Design the sheet for the rotor core of an eight-pole motor. The core is 100 long and carries two rows of eight magnets. The second row must sit 7.5° round from the first, to cancel cogging. One sheet shape should serve both rows.

The shaft seat is 36.05 ±0.008, with a keyway 6 wide whose floor lies 15.8 from the axis. The magnets have a hollow underside of 35.05 radius, are 1.6 thick at their edges and leave a parallel gap of 1.8 between neighbours. They are bonded on and need placing by the core. Peak torque is 28.6 N m and top speed 3000 rpm. The core must stay tight on the shaft when warm. A core takes 200 sheets, or two million a year.

Two million identical sheets call for a progressive die. The strip is 0.5 mm M400-50A coated with bonding lacquer, so the sheets become solid stacks without rivets.

The outside is 70, which leaves 0.05 for glue under the magnets. Eight ribs, 1.6 wide and 1 high, stand in the gaps between magnets and place them, staying below their 1.6 edges.

The skew comes from the tab. It is centred 3.75° away from the middle of the nearest gap between ribs. Turn a stack end for end and the poles move to the other side of the tab, 7.5° in all.

The bore is 36 with a band of -0.04 to +0.03, so on the shaft it is 0.012 to 0.098 tight. The tab, 5.9 wide and 2 deep, backs up that grip: peak torque puts 28.6 / 0.017 = 1,680 N on it, shared by 200 sheets. Four 3 mm holes lie on a 52 circle.

The part in build123d (millimetres):

```python
"""Rotor lamination. A gap between ribs is centred half the skew off the tab, so that a stack put on back to front is the second row."""

from build123d import *

EDGE_BREAK = 0.3
SHEET = 0.5
POLES, ROW_SKEW = 8, 7.5
CORE_D = 70
CORE_BORE = 36
CORE_RIB = (1.6, 1)
CORE_HOLES = (52, 3)
CORE_TAB = (5.9, 2)

with BuildPart() as lamination:
    with BuildSketch():
        Circle(CORE_D / 2)
        with PolarLocations(CORE_D / 2, POLES, 180 / POLES + ROW_SKEW / 2):
            Rectangle(2 * CORE_RIB[1], CORE_RIB[0])
        Circle(CORE_BORE / 2, mode=Mode.SUBTRACT)
        with Locations((0, CORE_BORE / 2)):
            RectangleRounded(CORE_TAB[0], 2 * CORE_TAB[1], EDGE_BREAK)
    extrude(amount=SHEET)
    with PolarLocations(CORE_HOLES[0] / 2, POLES // 2):
        Hole(CORE_HOLES[1] / 2)

result = lamination.part
```
